A panel PC has to be held against its seal from behind, by staff working from the shop side.

Datum: middle of the glass, x sideways, y toward the viewer, z up.
- The screen is 348 x 275 x 30 mm. Its computer sits behind it: x = ±142, z = -75 to 119, back face at y = -62. It weighs 4.6 kg and gives off up to 50 W.
- Fixed ears lie against both sides of the screen, outer faces at x = ±176, z = ±55. Through them you reach M4 threads in the screen's sides at y = -24, z = ±36.
- The seal must be pressed from 3 to 2 mm.

Makers of panel PCs change their housings, and a replacement may be up to 20 mm thinner. Leave the lower edge free for plugs, and also the place of one more plug, 8 mm high, in the screen's side at x = -174, y = -15, z = -84. Quantity: 20 a year.

The screws sit at the sides and the push is needed at the back, so the clamp is a U-shaped strap round the computer. It is 2 mm DC01, laser-cut, bent twice and powder-coated: 356 mm wide, 110 mm high, with sides 49 mm deep that lie outside the ears.

Each side has slots 28 x 4.5 mm running fore and aft. Staff push the strap forward until the seal is squeezed, then tighten four M4 screws. The slots let it move 21.7 mm forward for a thinner computer and 1.7 mm back for a thicker one. A third slot lies between the two in use.

A window of 304 x 58 mm leaves the middle of the computer's back open to the air. Bars 26 mm high remain above and below it and do the pressing. At 110 mm high the strap stays well clear of the plugs.

CAD program (build123d, mm):

```python
"""Screen clamp."""

from build123d import *

Z = Vector(0, 0, 1)
CUT = Mode.SUBTRACT
SHEET = 2
SCREEN_W = 348
SCREEN_T = 30
COMPUTER_T = 32
CLAMP_H, CLAMP_WINDOW, CLAMP_PITCH = 110, (304, 58), 36
CLEAR = {3: 3.4, 4: 4.5, 5: 5.5, 6: 6.6, 8: 9}


def about(middle, size):
    return (middle - size / 2, middle + size / 2)


def across(axis, limits):
    """The sketch plane at one end of a span, so that extruding runs through it. Its coordinates are (y, z), (x, z) or (x, y)."""
    return {"x": Plane.YZ.offset(min(limits)), "y": Plane.XZ.offset(-max(limits)), "z": Plane.XY.offset(min(limits))}[axis]


def prism(axis, limits, points, radius=0, mode=Mode.ADD):
    """A polygon, its corners rounded, extruded through a span."""
    plane = across(axis, limits)
    with BuildSketch(plane) as outline:
        Polygon(*points, align=None)
        if radius:
            fillet(outline.vertices(), radius)
    extrude(outline.sketch, max(limits) - min(limits), dir=plane.z_dir, mode=mode)


def window(axis, limits, a, b, radius=2, mode=CUT):
    """A rounded rectangle through a span."""
    prism(axis, limits, [(a[0], b[0]), (a[1], b[0]), (a[1], b[1]), (a[0], b[1])], radius, mode)


def slots(axis, limits, centres, length, width, angle=0):
    with BuildSketch(across(axis, limits)) as outline:
        with Locations(*centres):
            SlotOverall(length, width, rotation=angle)
    extrude(outline.sketch, max(limits) - min(limits), mode=CUT)


def fold(axis, limits, points, t=SHEET, r=None):
    """Bent sheet through a span. The points run along one face, with the metal on their left; r is the inside radius."""
    r, face = r or t, [Vector(*p) for p in points]
    ways = [(b - a).normalized() for a, b in zip(face, face[1:])]
    left = [Z.cross(w) for w in ways]
    back = [p + (a + b) * (t / (1 + a.dot(b))) for p, a, b in zip(face, left[:1] + left, left + left[-1:])]
    plane = across(axis, limits)
    with BuildSketch(plane) as section:
        Polygon(*face, *back[::-1], align=None)
        for k in range(1, len(face) - 1):
            inner, outer = (back[k], face[k]) if ways[k - 1].cross(ways[k]).Z > 0 else (face[k], back[k])
            for corner, radius in ((inner, r), (outer, r + t)):
                fillet(section.vertices().sort_by_distance(corner)[0], radius)
    extrude(section.sketch, max(limits) - min(limits), dir=plane.z_dir)


side, back = SCREEN_W / 2 + 2 * SHEET, -SCREEN_T - COMPUTER_T - SHEET
with BuildPart() as clamp:
    fold("z", about(0, CLAMP_H), [(-side, -15), (-side, back), (side, back), (side, -15)])
    window("y", (back, back + SHEET), about(0, CLAMP_WINDOW[0]), about(0, CLAMP_WINDOW[1]))
    slots("x", (-side, side), [(-34, k * CLAMP_PITCH) for k in (-1, 0, 1)], 28, CLEAR[4])

result = clamp.part
```
